A robot arm comes out of a plastic cover through a round hole. Oil and disinfectant must not run in. Design the seal round the arm's fixed base.

Axis: the arm's first axis. Zero is the base's top face; up is out of the cabinet. The axis leans 45° forward, and the cover round it slopes down to the front as steeply.

- The base has a seat 106 mm across, from 0 down to -13.5, with eight flush screw heads in it that should be covered. Below, it widens to 108.
- The cover's outer face is at -5.4. On the uphill side it bends away, and is 1 to 2 mm lower at 92 mm from the axis. Its hole is 174 mm across, and the cover may sit up to 2 mm off centre.
- Above, a drum 120 mm across turns 175° each way. Its underside is at +5; don't touch it.
- A fixed slide ring, 116 mm across, fills the gap under the drum.
- The seal goes on once the first joint is bolted down, over its housing, about 450 mm in girth, and before the rest of the arm. It must come off again the same way.

300 a year.

The seal has to pass over a 450 mm girth and then sit on a 106 mm seat, whose girth is 333 mm. That is a stretch of about 35%, which silicone takes and recovers from. It also stands disinfectant. It is a plain ring, moulded in a press.

A sleeve, 13.5 mm long, fills the seat and covers the screw heads. Its bore is moulded at 104 mm: at 106 mm, the size of the seat, it wouldn't grip. The stretch over the housing is then 38%, which silicone still takes. From its top a flange runs outward and lies on the cover. It is 184 mm across, 5 mm past the hole all round, so 3 mm still overlap when the cover sits 2 mm off. A flat flange at -5.4 would only touch the cover, and on the uphill side it would stand 1 to 2 mm clear, so liquid would run in under it. So the outer 12 mm slope down, to -8.4 at the rim. The cover bends the rim up, by 3 mm where it is flat and by 1 to 2 mm uphill, and the rim presses all round.

Round the drum the flange rises to a small crest at +4. Its inside is moulded 122 mm across and widens a little on the seat, so it is at least 1 mm clear of the drum, and its top is 1 mm below the drum's underside. On a level cover, liquid would have to climb the crest before it reaches the gap. This cover slopes at 45°, so if the crest's outer face rose at only 25°, liquid from the uphill side would run over it and in. That face therefore stands upright, 127 mm across, from 0 to +4: it holds back 2.8 mm of liquid, which runs off round both sides. The outer edge is thinned, so a cloth doesn't catch it.

CAD program (build123d, mm):

```python
"""Collar."""

import math
from types import SimpleNamespace as Sizes
from build123d import *

def outline(corners, plane=Plane.XY):
    """A face through corners (u, v). A third number breaks the corner: a chamfer, or a radius if negative."""
    spots, edges = [Vector(*c[:2]) for c in corners], []
    ends = []
    for k, corner in enumerate(corners):
        here, size = spots[k], corner[2] if len(corner) > 2 else 0
        back, on = (spots[k - 1] - here).normalized(), (spots[(k + 1) % len(spots)] - here).normalized()
        cut = size if size >= 0 else -size / math.tan(math.radians(back.get_angle(on)) / 2)
        ends.append((here + back * cut, here + on * cut))
        if size:
            edges.append(Edge.make_line(*ends[-1]) if size > 0 else Edge.make_tangent_arc(ends[-1][0], -back, ends[-1][1]))
    edges += [Edge.make_line(a[1], b[0]) for a, b in zip(ends, ends[1:] + ends[:1]) if (a[1] - b[0]).length > 1e-6]
    return plane * Face(Wire.combine(edges)[0])


def section(*corners):
    """The half section of a round piece, through corners (radius, z)."""
    return outline(corners, Plane.XZ)


COVER_WALL = 3.1
LARGE = Sizes(
    name="Large", drum=120, wall=4.5, front=5, rear=122, top=150, axis=64, neck=76.5, neck_d=108, neck_room=92,
    rear_bore=100, rear_ring=10, cap_circle=110, cap_edge=11,
    spigot=96, spigot_long=14, cup=80, cup_floor=0, shoulder=104, web=82, band=13.5, radial=(5, 12), radial_count=8, radial_at=6.6, key=(4, 10), slide_ring=116,
    gear=110, gear_body=86, gear_bore=29, gear_face=10, gear_flange=(12, 30), gear_rear=53, bulkhead=38, gear_circle=102, gear_screw=(4, 25), gear_count=12,
    out_d=84, out_deep=16, out_pilot=36, out_circle=56, out_screw=(8, 20), out_dowel=(5, 12), flexspline=63, cam_long=13,
    tube=20, tube_bore=16, tube_thread=22, bore=22, nose=26, cam_flange=(56, 4), cam_circle=50, cam_screw=(3, 10), collar=44,
    front_bearing=(40, 52, 7), front_at=62, shaft_ring=(37.5, 1.75, 3.2), rotor_seat=38, rear_bearing=(35, 47, 7), rear_at=110, tube_bearing=(20, 27, 4), clip=(28.4, 1.2, 2.2), shaft_end=124,
    seat=98, seat_rear=67, seat_room=58, seat_circle=76, seat_screw=(4, 16), seat_grip=8,
    brake_long=16, brake_circle=65, brake_screw=(3, 20),
    stator=76, stack=(89, 105), winding=4, rotor=46, case=82, case_rear=120, case_circle=90, case_screw=(4, 12), case_flange=5, lead_slot=20,
    output_ring=(20, 34, 32), motor_ring=(41, 56, 64), board=104, board_hole=19, board_screw=3, stage=(40, 8, 33.5), lane=45.5,
    size=25, ratio=120, tilting=258, watts=450, torque=(1.4, 3), brake_torque=2, rated=125, peak=200, speed=150, grams=(800, 650, 150, 400, 80, 330, 40))
BAND_THICK = 1
JUNCTION_RISE = 8.5  # of the base's top face over the inside of the cover
COLLAR_D, COLLAR_CREST, COLLAR_THICK = 184, 4, 2.5
COLLAR_GRIP, COLLAR_PRESS = 1, 3  # the sleeve is moulded smaller than its seat, and the rim lower than the cover


def collar_lines():
    """Upper and lower line of the boot that closes the cover round J1, each from the sleeve outward."""
    sleeve, drum, low = LARGE.neck_d / 2 - BAND_THICK - COLLAR_GRIP, LARGE.drum / 2 + 1, COVER_WALL - JUNCTION_RISE
    rim = low - COLLAR_PRESS
    upper = [(sleeve, 0), (drum - 0.5, 0), (drum, COLLAR_CREST), (drum + 2.5, COLLAR_CREST), (drum + 2.5, 0), (73, -0.5), (74, -2), (COLLAR_D / 2 - 3, rim + COLLAR_THICK), (COLLAR_D / 2, rim + 0.8)]
    lower = [(sleeve, -LARGE.band), (sleeve + 2, -LARGE.band), (sleeve + COLLAR_THICK, -COLLAR_THICK), (68, -COLLAR_THICK), (73, low), (COLLAR_D / 2 - 12, low), (COLLAR_D / 2, rim)]
    return upper, lower


upper, lower = collar_lines()
with BuildPart() as collar:
    revolve(section(*upper, *lower[::-1]), Axis.Z)

result = collar.part
```
